The vehicle's flank carries a row of raised, slotted cowls, and the front one of the two on the left rear side panel is yours. It continues the row's look; no air has to pass behind it. The others have level slots 6 mm high at a 12.5 mm pitch, bevelled sides, and at least one sloping end.

The panel is flat, of 2 mm DC01. On it, with y forward from the vehicle's middle and z up from the ground, you have y −490 to −310 and z 510 to 665, and 30 mm outward. The next cowl to the rear takes a little of the upper rear corner: its foot crosses y −490 at z 609 and reaches (−475, 641). A mist nozzle's head, 18 mm across, sits just below at (−456, 497) and must spray freely.

Spray and foam run down the panel, so nothing may collect water. Forty a year are needed.

Since it carries no load, 1.5 mm DC01 is enough, cut by laser and bent.

The face stands 20 mm off the panel. Three bevels lead down from it, at the top, rear and front, spreading 18, 18 and 10 mm. The fourth side, below, stays open: water runs out, and the cowl ends 8 mm above the nozzle's head. The feet of the top and rear bevels lie on the panel, and the steeper front one's stands 0.35 mm off it, which is close enough for all three to be tacked by welding.

The face is 126 mm long at the bottom and 59 mm at the top, with its rear edge sloping like others in the row. Eight slots fit at the given pitch. Their ends follow the sloping edges and leave a border of at least 8 mm, which keeps the bends clear of the cuts.

Each bend stops 1.5 mm short of the corners, so that the sheet doesn't tear there. The piece is small enough to have its edges tumbled.

The model, in CadQuery:

```python
"""Left fourth trim. x runs forward from the vehicle's middle and y up from the ground; the panel is z = 0, and the finished piece, once mirrored, stands out toward -z."""

import math
import cadquery as cq

SEAM_GAP = 0.25
TRIM_T, TRIM_SLOT, TRIM_PITCH = 1.5, 6, 12.5
# the slotted face (top front, top rear, bottom rear, bottom front); its height; the spread of its top, rear and front bevels
face, height, top, rear, front = [(-340, 637), (-399, 634), (-459, 514), (-333, 514)], 20, 18, 18, 10


def inset(points, margins):
    """A polygon with each side (from its point to the next) moved in by its margin."""
    turn = math.copysign(1, sum(a[0] * b[1] - a[1] * b[0] for a, b in zip(points, [*points[1:], points[0]])))
    sides = []
    for a, b, margin in zip(points, [*points[1:], points[0]], margins):
        length = math.dist(a, b)
        nx, ny = turn * (a[1] - b[1]) / length, turn * (b[0] - a[0]) / length
        sides.append((nx, ny, nx * a[0] + ny * a[1] + margin))
    cross = lambda p, q: ((p[2] * q[1] - q[2] * p[1]) / (p[0] * q[1] - q[0] * p[1]), (p[0] * q[2] - q[0] * p[2]) / (p[0] * q[1] - q[0] * p[1]))
    return [cross(sides[k - 1], sides[k]) for k in range(len(sides))]


foot = inset(face, [-top, -rear, 0, -front])
spread = max(top, rear, front)
foot_z = TRIM_T * spread / math.hypot(spread, height - TRIM_T)
high = [cq.Vector(x, y, height) for x, y in face]
low = [cq.Vector(x, y, foot_z) for x, y in foot]
up = cq.Vector(0, 0, 1)

# The outer skins of the top, rear and front bevels, each with x along its foot
planes = {}
for k in (0, 1, 3):
    along = low[(k + 1) % 4] - low[k]
    planes[k] = cq.Plane(low[k], along, along.cross(high[k] - low[k]))

# What the bends and the welded seams take off the flats
angles = {k: plane.zDir.getAngle(up) for k, plane in planes.items()}
bends = {k: 2 * TRIM_T * math.tan(angle / 2) for k, angle in angles.items()}
seams = [TRIM_T * math.tan(planes[j].zDir.getAngle(planes[k].zDir) / 2) + SEAM_GAP for j, k in ((3, 0), (0, 1))] + [0, 0]

# Slotted face
top_flat = inset(face, [bends.get(k, 0) for k in range(4)])
trim = cq.Workplane("XY", origin=(0, 0, height)).polyline(top_flat).close().extrude(-TRIM_T)

# Bevels, each with its bend, which stops short of the corners
for k, plane in planes.items():
    n = (k + 1) % 4
    corners = [plane.toLocalCoords(p).toTuple()[:2] for p in (low[k], low[n], high[n], high[k])]
    flat = inset(corners, [0, seams[n], bends[k], seams[k]])
    bevel = cq.Workplane(plane).polyline(flat).close().extrude(-TRIM_T)

    start, end = (cq.Vector(*top_flat[i], height) for i in (k, n))
    start_x, end_x = plane.toLocalCoords(start).x, plane.toLocalCoords(end).x
    a = max(start_x, flat[3][0]) + TRIM_T - start_x
    b = min(end_x, flat[2][0]) - TRIM_T - start_x
    bend = (
        cq.Workplane(cq.Plane(start, plane.xDir, plane.xDir.cross(up)))
        .moveTo(a, -TRIM_T)
        .rect(b - a, TRIM_T, centered=False)
        .revolve(math.degrees(angles[k]), (0, -2 * TRIM_T), (1, -2 * TRIM_T))
    )
    trim = trim.union(bend).union(bevel)

# Slots
field = inset(face, [10, 9, 8, 9])
edge_at = lambda a, b, y: a[0] + (b[0] - a[0]) * (y - a[1]) / (b[1] - a[1])
rows = int((field[1][1] - field[2][1] - TRIM_SLOT) / TRIM_PITCH) + 1
slots = cq.Workplane("XY", origin=(0, 0, height))
for row in range(rows):
    y0 = field[2][1] + row * TRIM_PITCH
    y1 = y0 + TRIM_SLOT
    slots = slots.polyline([
        (edge_at(field[1], field[2], y1), y1),
        (edge_at(field[1], field[2], y0), y0),
        (edge_at(field[0], field[3], y0), y0),
        (edge_at(field[0], field[3], y1), y1),
    ]).close()
trim = trim.cut(slots.extrude(-TRIM_T))

result = trim.mirror("XY")
```
